Needed: 2,000 a year of a see-through cover for a small lit display in the tail of a teaching rover. It fills an opening of 20.5 x 53 mm, corners 2.25 mm, in 2 mm sheet, lies flush, and rests on a plate under that sheet. Two M2 countersunk screws on the long centre line, 20 mm either side of the middle, also hold the display board below. The lit glass is 11.5 x 30 mm, centred, and ends 0.5 mm beneath. The display should vanish when it is off.

Dark tinted acrylic lets a lit display shine through and hides it when dark. It cuts cleanly on a laser, and 2 mm stock matches the surrounding sheet, so the face is flush.

The outline is 20 x 52.5 mm with 2 mm corners, which leaves 0.25 mm all round for cutting error and for the plastic's greater expansion.

The screws go through 2.4 mm holes, countersunk to 4.5 mm so that nothing stands proud. The countersink is about 1 mm deep and leaves as much plastic below it, so the screws are only nipped up. At 20 mm from the middle they stay clear of the glass, which ends at 15, and leave 4 mm of plastic between countersink and end. The middle stays plain.

The part in FreeCAD (millimetres):

```python
"""Window."""

import FreeCAD as App
import Part
from FreeCAD import Vector

SHEET = 2
M2_CLEAR = 2.4
M2_SINK = 4.5
WINDOW_WIDE = 20
WINDOW_LENGTH = 52.5
WINDOW_SCREW_Y = 20

window = Part.makeBox(WINDOW_WIDE, WINDOW_LENGTH, SHEET,
                      Vector(-WINDOW_WIDE / 2, -WINDOW_LENGTH / 2, 0))
corners = [e for e in window.Edges if e.BoundBox.ZLength > SHEET / 2]
window = window.makeFillet(2, corners)

# 90 degree countersink: as deep as the radius shrinks
sink_depth = (M2_SINK - M2_CLEAR) / 2
for y in (-WINDOW_SCREW_Y, WINDOW_SCREW_Y):
    hole = Part.makeCylinder(M2_CLEAR / 2, SHEET, Vector(0, y, 0))
    sink = Part.makeCone(M2_CLEAR / 2, M2_SINK / 2, sink_depth,
                         Vector(0, y, SHEET - sink_depth))
    window = window.cut(hole).cut(sink)

result = window.removeSplitter()
Part.show(result)
```
